Design the upright fitting through which a diffusion pump's oil is filled, checked and drained. Heights are from the boiler floor.

- A horizontal tube from the boiler, 12 mm outside and 9 mm bore, joins its side with the tube's axis at height 6.
- In operation oil stands up to 32 mm high in the fitting.
- Filling and dipstick at the top, draining at the bottom. Each opening is closed by a plug with a 14.5 mm flange and a 7.8 mm pilot, 4 mm long, over a 9 × 2 mm O-ring. A screw cap with an M16 × 1 inside thread pulls it down.
- O-ring squeeze 20 to 28%, set by a metal stop.
- The dipstick is 4 mm thick and reaches 42 mm below the top face.
- Hot oil and vacuum inside; an accidental push of 100 N downward.
- 300 a year.

Filling and draining need the same seal, so both ends are alike. The part is turned from stainless 304 bar, and the side socket is drilled afterwards.

It is 60 mm long, from height −15 to +45. The top stays 13 mm above the hot oil, and the drain lies well below the side tube. An 8 mm bore guides the plugs' pilots and clears the dipstick.

Each end face has a recess 13 mm wide and 1.5 mm deep. The plug's flange stops on the metal round it and squeezes the 2 mm cord by 25%. Behind each M16 × 1 thread, a 13 mm neck gives the threading tool room to run out.

The middle is 19 mm thick because of the side tube. Its 12.2 mm socket goes in to 7 mm from the axis, and at its sides the round surface still lies at √(9.5² − 6.1²) = 7.3 mm. On an 18 mm body the socket would break out there.

The model, in CadQuery:

```python
"""Fill barrel, upright. Its middle, 15 mm above the boiler floor, is at z = 0.

FILL_Z and FILL_TUBE_Z are heights from a level 60 mm below that floor.
"""

import cadquery as cq

EDGE = 0.5
ROOT_GAP = 0.2  # at welds whose pieces are dressed to fit
FILL_Z = 75
FILL_TUBE_Z = 66
FILL_TUBE_D = 12
FILL_R, FILL_NECK_R, FILL_STEPS = 9.5, 6.5, (16, 21, 24, 30)
FILL_D = 16
FILL_BORE_R = 4
FILL_SOCKET = 7
FILL_WAY_D = 9
FILL_WAY_END = 1
GROOVE_R = 6.5
GROOVE_DEPTH = 1.5
FILL_HOLE_D = FILL_TUBE_D + ROOT_GAP


body, cone, neck, end = FILL_STEPS
r = FILL_D / 2
part = (
    cq.Workplane("XZ")
    .polyline([(FILL_BORE_R, 0), (FILL_R, 0), (FILL_R, body), (FILL_NECK_R, cone), (FILL_NECK_R, neck), (r, neck), (r, end - EDGE),
               (r - EDGE, end), (GROOVE_R, end), (GROOVE_R, end - GROOVE_DEPTH), (FILL_BORE_R, end - GROOVE_DEPTH)])
    .close()
    .revolve(360, (0, 0), (0, 1))
    .mirror("XY", union=True)
)

result = (
    part.copyWorkplane(cq.Workplane("ZX", origin=(0, FILL_R, FILL_TUBE_Z - FILL_Z)))
    .pushPoints([(0, 0)])
    .cboreHole(FILL_WAY_D, FILL_HOLE_D, FILL_R - FILL_SOCKET, FILL_R - FILL_WAY_END)
)
```
